Design the blade of a block plane that trims end grain. It lies bevel up on a 21° bed. Datum: the cutting edge level with the sole, distances up the bed.

- Width 1-5/8 in (41.3 mm), between cheeks 43.8 mm apart at the sole. It skews 1.9° each way about its edge.
- It drops over a screw head 9.8 mm across at 42 mm, and a 10.8 mm roller at 52 mm that pushes it sideways.
- A feed tooth, 1.68 mm long and 2.28 mm wide, rises up to 1.0 mm into its underside at 76.5 mm. The tooth's stroke is 4.4 mm.
- A cap presses down with 660 N at 12 mm and 600 N at 75 mm; the bed supports both places.
- The blade's top lies 2 mm above the bed.
- At least 10 mm can be sharpened away.
- Cutting angle near 45°.
- 20,000 a year.

Tool steel O1, hardened to about 60 HRC, takes a fine edge and is easy to sharpen. The blade is blanked from strip, grooved while soft, then hardened and ground. A 25° bevel on the 21° bed cuts at 46°.

One slot, 11.1 mm wide, clears the screw head and guides the roller with 0.3 mm of play. It ends at 69.5 mm, 12.1 mm behind the roller, so about 11.8 mm can be sharpened away with the edge still 0.3 mm out.

Five cross grooves, 3 mm apart, let the tooth follow the shortening blade; the pitch is less than the stroke, so no setting is lost. They are 1.25 mm deep and leave 0.75 mm of steel. Each is 10 mm long, because skewing shifts the blade about 2.5 mm sideways there.

The sides taper to 40.2 mm toward the tail, for room to skew. The blade is 121.5 mm long.

The part in OpenSCAD (millimetres):

```openscad
// Iron.

$fn = 96;

EDGE_Y = 45.5;
BED_ANGLE = 21;
POST_Y = 154;
IRON_W = 41.3;
IRON_L = 121.5;
IRON_T = 2;
BEVEL = 25;
IRON_TAIL_W = 40.2;  // narrower toward its tail, the iron has room to skew between the cheeks
SLOT_W = 11.1;
SLOT_FROM = 31.5;
SLOT_TO = 69.5;  // 12 mm can be sharpened away before the slot's rear end meets the lateral disc
GROOVES = 5;
GROOVE_PITCH = 3;
GROOVE_W = 1.8;
GROOVE_L = 10;
GROOVE_DEPTH = 1.25;  // the adjuster's stroke is 1.4 longer than a pitch
BEAD_AT = 12.35;
WHEEL_Z = 17.6;
PIN_Y = 118.5;
PIN_Z = 20.5;
TOOTH_ARM = 7.7;
FORK_ARM = POST_Y - BEAD_AT - PIN_Y;
ROCKER_POSE = atan((WHEEL_Z - PIN_Z) / FORK_ARM);
PIN_AT = (PIN_Y - EDGE_Y) * cos(BED_ANGLE) + PIN_Z * sin(BED_ANGLE);
GROOVE_AT = PIN_AT - TOOTH_ARM * sin(ROCKER_POSE);  // a new iron has the tooth in its first groove

eps = 0.1;

// centred, its length along x
module slot(length, width) {
    hull()
        for (side = [-1, 1])
            translate([side * (length - width) / 2, 0])
                circle(d = width);
}

// runs eps past the cutting edge, where the bevel trims it
module iron_plan() {
    half = IRON_W / 2;
    tail = IRON_TAIL_W / 2;
    centre = IRON_L - tail;

    difference() {
        union() {
            polygon([
                [-tail, centre], [-half, SLOT_FROM], [-half, -eps],
                [half, -eps], [half, SLOT_FROM], [tail, centre]
            ]);
            translate([0, centre])
                circle(r = tail);
        }
        translate([0, (SLOT_FROM + SLOT_TO) / 2])
            rotate(90)
                slot(SLOT_TO - SLOT_FROM, SLOT_W);
    }
}

module bevel() {
    low = -eps;
    high = IRON_T + eps;

    rotate([90, 0, 90])
        linear_extrude(2 * IRON_W, center = true)
            polygon([
                [low / tan(BEVEL), low],
                [high / tan(BEVEL), high],
                [low / tan(BEVEL), high]
            ]);
}

// grooves for the rocker's tooth
module grooves() {
    for (k = [0 : GROOVES - 1])
        translate([0, GROOVE_AT + k * GROOVE_PITCH, -eps])
            linear_extrude(GROOVE_DEPTH + eps)
                slot(GROOVE_L, GROOVE_W);
}

difference() {
    linear_extrude(IRON_T)
        iron_plan();
    bevel();
    grooves();
}
```
